Current enters a 12 V micromotor through two terminals, 60,000 a year in all, each embedded in the plastic end cap 4.5 mm from the axis. Seen from the cap's rear face, plastic encloses the terminal from 0 to 5 mm inward, a 0.3 mm copper strand from the brush is welded to it at 5.8 mm, and the rotor turns from 10 mm onward; outward there is 11 mm of room, where the customer hooks in and solders a lead. It carries 0.76 A at the start and up to 0.36 A lasting, and the lead may be pulled straight back with 10 N.

Soldering, welding and a flat shape suit tinned brass C260, pierced and blanked from 0.2 mm strip. The tab is 2 mm wide and 11.5 mm long: 5 mm outside, 6.5 mm inside, so its end stands 1.5 mm out of the plastic for the strand.

Three holes do the work. A slot of 1.8 × 0.9 mm near the outer tip takes the lead. A 1 mm hole, 2.4 mm inside, lets the plastic run through and lock the tab against the pull. A 0.5 mm eye at 5.8 mm takes the strand.

The weakest section is beside the 1 mm hole: 10 N over 1 × 0.2 mm is 50 MPa, well below yield. Bending is the weak side. At 300 MPa the full section yields at 4 N mm, so a push of 0.8 N at the tip bends it. Corners are rounded to 0.4 mm.

CAD program (build123d, mm):

```python
"""Solder tab. Flat on z = 0, along x from the cap's rear face."""

from build123d import *

CAP_T = 2.4
TAB_W = 2
TAB_T = 0.2
TAB_OUT = 5
TAB_IN = 6.5
TAB_CORNER = 0.4
TAB_SLOT = (1.8, 0.9)
TAB_SLOT_AT = 1.7  # from the tip
TAB_ANCHOR_D = 1
TAB_EYE_D = 0.5
TAB_EYE_AT = TAB_IN - 0.7

with BuildPart() as tab:
    with BuildSketch():
        with Locations(((TAB_IN - TAB_OUT) / 2, 0)):
            RectangleRounded(TAB_IN + TAB_OUT, TAB_W, TAB_CORNER)
        with Locations((TAB_SLOT_AT - TAB_OUT, 0)):
            SlotOverall(*TAB_SLOT, mode=Mode.SUBTRACT)
        with Locations((CAP_T, 0)):  # the cap's plastic runs through it
            Circle(TAB_ANCHOR_D / 2, mode=Mode.SUBTRACT)
        with Locations((TAB_EYE_AT, 0)):  # takes the strand
            Circle(TAB_EYE_D / 2, mode=Mode.SUBTRACT)
    extrude(amount=TAB_T)

result = tab.part
```
